To zero a robot's wrist, a feeler gauge drops into a notch in the turning part. This piece holds the gauge on the standing part. Datum: the wrist's axis, and the front face of the fixed housing.

- Housing: a flat ring face between radius 110.5 and 123 mm. It may be drilled and tapped.
- Gauge: M8 cartridge with a 10 mm threaded barrel, pointing at the axis. Its shoulder sits at radius 122.5 mm, its centre line 6.5 mm ahead of the face.
- The turning part fills everything within radius 105 mm; keep clear of it. From 16 mm ahead of the face it widens past radius 140 mm and sweeps over the ring.
- Hand loads only, but the gauge must return to the same place for years.
- Dusty air.
- One per robot, 20 robots a year.

The gauge needs a thread that points at the axis and a firm foot on a narrow ring. A small block of mild steel does both: 14 x 40 x 13 mm, sawn from 40 x 15 flat bar, milled to size and blackened.

The M8 thread runs through the 14 mm depth, so the 10 mm barrel is held along its whole length. It lies at mid-height, 6.5 mm up, with 2.5 mm of steel above and below. The block's outer face, at radius 122.5, is the gauge's seat. Its inner face ends at 108.5, which leaves 3.5 mm to the turning part's limit.

Two M4 screws stand 28 mm apart, one on each side of the gauge, so the block cannot twist on the ring. Their heads are sunk 5 mm, so nothing stands above the block's top, which is 3 mm short of where the turning part widens.

Two dowels, 3 x 20 mm, place the block. With the screws alone, in their 4.5 mm holes, a block that has been off can go back 0.5 mm to one side, which turns the wrist's zero by 0.27°. The dowels stand at mid-depth, 7 mm to each side of the gauge's centre line, which leaves 1.5 mm of steel beside its thread. Their holes are reamed through the block and 8 mm into the housing in one go, so the dowels end 1 mm below the block's top.

CAD program (FreeCAD, mm):

```python
"""Gauge block.

The origin lies on the housing's front face, 122.5 mm from the wrist's axis, under the middle of the block's outer face.
X points away from the axis, Z ahead from the housing.
"""

import FreeCAD as App
import Part
from FreeCAD import Vector

CLEAR = {3: 3.4, 4: 4.5, 5: 5.5, 6: 6.6, 8: 9, 10: 11, 12: 13.5, 16: 17.5, 20: 22}
X = Vector(1, 0, 0)
Z = Vector(0, 0, 1)

GAUGE_BLOCK, GAUGE_BLOCK_SCREWS = (14, 40, 13), [(-7, -14), (-7, 14)]
GAUGE_BLOCK_DOWEL, GAUGE_BLOCK_DOWELS = 3, [(-7, -7), (-7, 7)]  # reamed in one go with the housing, 8 deep there

deep, wide, high = GAUGE_BLOCK


def drilled(spots, d, depth):
    return [Part.makeCylinder(d / 2, depth, Vector(x, y, high), -Z) for x, y in spots]


holder = Part.makeBox(deep, wide, high, Vector(-deep, -wide / 2, 0))
holes = drilled(GAUGE_BLOCK_SCREWS, 7.5, 5)
holes += drilled(GAUGE_BLOCK_SCREWS, CLEAR[4], high)
holes += drilled(GAUGE_BLOCK_DOWELS, GAUGE_BLOCK_DOWEL, high)
holes.append(Part.makeCylinder(8 / 2, deep, Vector(0, 0, high / 2), -X))
for hole in holes:
    holder = holder.cut(hole)

result = holder.removeSplitter()
Part.show(result)
```
